This part holds a steering pinion in mesh with its rack. The datum is the pinion's axis, on the mounting face.
- Pinion bearings: a 6204 (47 x 14) at the mounting face, and a 6203 (40 x 12) that begins 70 mm in. The teeth, 42 mm across their tips, lie from 43 to 67.
- Rack: square to the pinion, 29.5 mm below its axis and 55 mm in. Guide tubes of 36 mm diameter enter 25 mm from each side.
- Four M8 screws at x = ±38, 18 above and 38 below the axis, reach 17 mm in.
- The far end takes a 28 x 4 mm sealing cap. Before that, an anvil must back the small bearing through it.
- A gearbox begins 96 mm from the mounting face.
- The rack pushes with up to 6 kN.
- Spray; 40 a year.

What matters is how the bores lie to each other, so I cut them from a solid block of 6061-T6 instead of welding a box. It is sawn from bar, bored and anodised.

Both bearing seats are bored from the mounting face in one set-up, which keeps them in line. They are slightly tight, and a 43 mm bore between them clears the teeth by 0.5 mm. The 36 mm rack bore goes straight through, so one cut seats both guides. The cap's 28 mm seat comes last, from the far end.

The block is 100 mm wide: with 25 mm of guide in each side, 50 mm stay free for the 42 mm pinion. It is 110 mm high, which leaves 10.5 mm under the rack bore. At 88 mm deep it stops 8 mm short of the gearbox. The M8 threads are 20 mm deep.

The model, in CadQuery:

```python
"""Rack housing."""

import cadquery as cq

SIDES = (1, -1)
WHEELBASE = 2360
TYRE_R = 305
AXLE_Y, AXLE_Z = WHEELBASE / 2, TYRE_R
T16 = 15.88
BAY = 180
INNER_Y = AXLE_Y - BAY
STUD = 33
STEER_ARM = 125
RACK_D = 25
MODULE = 2
TEETH = 19
PITCH = {3: 0.5, 4: 0.7, 5: 0.8, 6: 1, 8: 1.25, 10: 1.5, 12: 1.75, 14: 2, 16: 2}
LEAD_IN = 0.5  # the chamfer at the mouth of a fit


def core_d(d):
    return round(d - PITCH[d] + 0.01, 1)


RACK_Y, RACK_Z = AXLE_Y - STEER_ARM, AXLE_Z + T16 / 2 + STUD
RACK_PITCH_LINE, PINION_R = RACK_D / 2 - MODULE, MODULE * TEETH / 2
PINION_Z = RACK_Z + RACK_PITCH_LINE + PINION_R
STEERING_BOLTS = [(side * 38, y) for side in SIDES for y in (-38, 18)]
BOLT_D, BOLT_DEPTH = 8, 20
MESH_Z = RACK_Y - INNER_Y
HOUSING_L = 88
HOUSING_HALF = 50
BIG_SEAT, SMALL_SEAT, SMALL_Z, SEAT_GRIP = (47, 14.2), (40, 12.2), 70, 0.015  # bearings 6204 and 6203 in M7 seats, with their end play
RACK_OFFSET = PINION_Z - RACK_Z
GUIDE_SEAT = 36
HOUSING_SECTION, HOUSING_DROP = {"type": "rect", "w": 2 * HOUSING_HALF, "h": 110}, 3
SEALING_CAP = (28, 4)

bottom = cq.Workplane("XY")
top = cq.Workplane("XY", origin=(0, 0, HOUSING_L))
side = cq.Workplane("YZ", origin=(HOUSING_HALF, -RACK_OFFSET, MESH_Z))

housing = (
    cq.Workplane("XY")
    .box(HOUSING_SECTION["w"], HOUSING_SECTION["h"], HOUSING_L, centered=(True, True, False))
    .translate((0, -HOUSING_DROP, 0))
)

# pinion bore with its bearing seats
housing = (
    housing.copyWorkplane(bottom)
    .circle(31 / 2)
    .cutBlind(HOUSING_L - SEALING_CAP[1])
    .copyWorkplane(bottom)
    .circle((SMALL_SEAT[0] - SEAT_GRIP) / 2)
    .cutBlind(SMALL_Z + SMALL_SEAT[1])
    .copyWorkplane(bottom)
    .circle(43 / 2)
    .cutBlind(SMALL_Z - 1)
    .copyWorkplane(bottom)
    .circle((BIG_SEAT[0] - SEAT_GRIP) / 2)
    .cutBlind(BIG_SEAT[1])
    .faces("<Z")
    .edges("%CIRCLE")
    .chamfer(LEAD_IN)
)

# sealing cap seat: through it an anvil backs the small bearing's inner ring, and then the pinion
housing = (
    housing.copyWorkplane(top)
    .circle(SEALING_CAP[0] / 2)
    .cutBlind(-SEALING_CAP[1])
    .faces(">Z")
    .edges("%CIRCLE")
    .chamfer(LEAD_IN)
)

# A blind thread has its core hole three pitches deeper.
housing = (
    housing.copyWorkplane(bottom)
    .pushPoints(STEERING_BOLTS)
    .circle(BOLT_D / 2)
    .cutBlind(BOLT_DEPTH)
    .copyWorkplane(bottom)
    .pushPoints(STEERING_BOLTS)
    .circle(core_d(BOLT_D) / 2)
    .cutBlind(BOLT_DEPTH + 3 * PITCH[BOLT_D])
)

# one bore seats both guides
housing = (
    housing.copyWorkplane(side)
    .circle(GUIDE_SEAT / 2)
    .cutThruAll()
    .faces(">X")
    .edges("%CIRCLE")
    .chamfer(LEAD_IN)
)

result = housing
```
